This part closes the underside of a drone's electronics bay. Datum: the centre of the bay, x lengthwise, y across.

- It drops into a rebate 186 x 108 mm, corner radius 5 mm, 1.5 mm deep, and must not stand proud.
- Two payload rails lie against it from below, covering y = 37 to 53 mm on each side. Their M3 screws pass through it at x = ±87.5, y = ±42 into the body.
- The bay inside ends at x = ±90. Finned speed controllers hang over x = 50 to 80 at both ends.
- A foam pad, 120 x 20 mm, is stuck below it, centred at x = 9.5. A bouncing battery can push up on it with 52 N.
- Rain enters through side vents and must run out whichever end is lower.
- Outdoors, -20 to +45 C; 200 a year.

The rebate leaves 1.5 mm of depth, so the part is a flat 1.5 mm sheet of 6061, laser-cut and anodised. It measures 185.6 x 107.6 mm, which leaves 0.2 mm all round.

The rails already clamp it against the body, so it needs no screws of its own: four 3.4 mm holes let the rail screws through.

The battery's push presses it onto the rebate's ledge. Taken as a strip 120 mm long across a 105 mm span, it sees 52 x 105 / 4 = 1,365 N mm, or about 30 MPa.

Four 3 mm drains sit at x = ±82, y = ±25. There they are 8 mm from the end walls, where water collects when the machine tilts. They also lie beyond the controllers and inboard of the rails, which would otherwise cover them.

CAD program (build123d, mm):

```python
"""Floor."""

from build123d import *

COVER_T = 1.5
M3_CLEAR = 3.4
BODY_L, BODY_W, BODY_R = 188, 110, 6
LID_RIM = 1
DRAIN, DRAIN_D = (82, 25), 3
RAIL_SCREW = (87.5, 42)
CUT = Mode.SUBTRACT
QUARTERS = [(1, 1), (-1, 1), (-1, -1), (1, -1)]


def rounded(corners):
    """An outline through (x, y) or (x, y, radius)."""
    with BuildSketch(mode=Mode.PRIVATE) as outline:
        with BuildLine():
            Polyline([c[:2] for c in corners], close=True)
        make_face()
        for x, y, radius in (c for c in corners if len(c) == 3):
            fillet(outline.vertices().sort_by_distance((x, y, 0))[0], radius)
    face = outline.sketch.face()
    return face if face.normal_at().Z > 0 else -face


def all_round(quarter):
    """The corners of an outline that is symmetric both ways, from those of its first quarter."""
    return [(i * c[0], j * c[1], *c[2:]) for i, j in QUARTERS for c in quarter[::i * j]]


def inset(by):
    """The body's plan, so far inside its walls."""
    return rounded(all_round([(BODY_L / 2 - by, BODY_W / 2 - by, BODY_R - by)]))


RAIL_SCREWS = [(i * RAIL_SCREW[0], j * RAIL_SCREW[1]) for i, j in QUARTERS]


def cover_outline():
    return inset(LID_RIM + 0.2)


with BuildPart() as floor:
    with BuildSketch():
        add(cover_outline())
        with Locations(RAIL_SCREWS):
            Circle(M3_CLEAR / 2, mode=CUT)
        with GridLocations(2 * DRAIN[0], 2 * DRAIN[1], 2, 2):
            Circle(DRAIN_D / 2, mode=CUT)
    extrude(amount=COVER_T)

result = floor.part
```
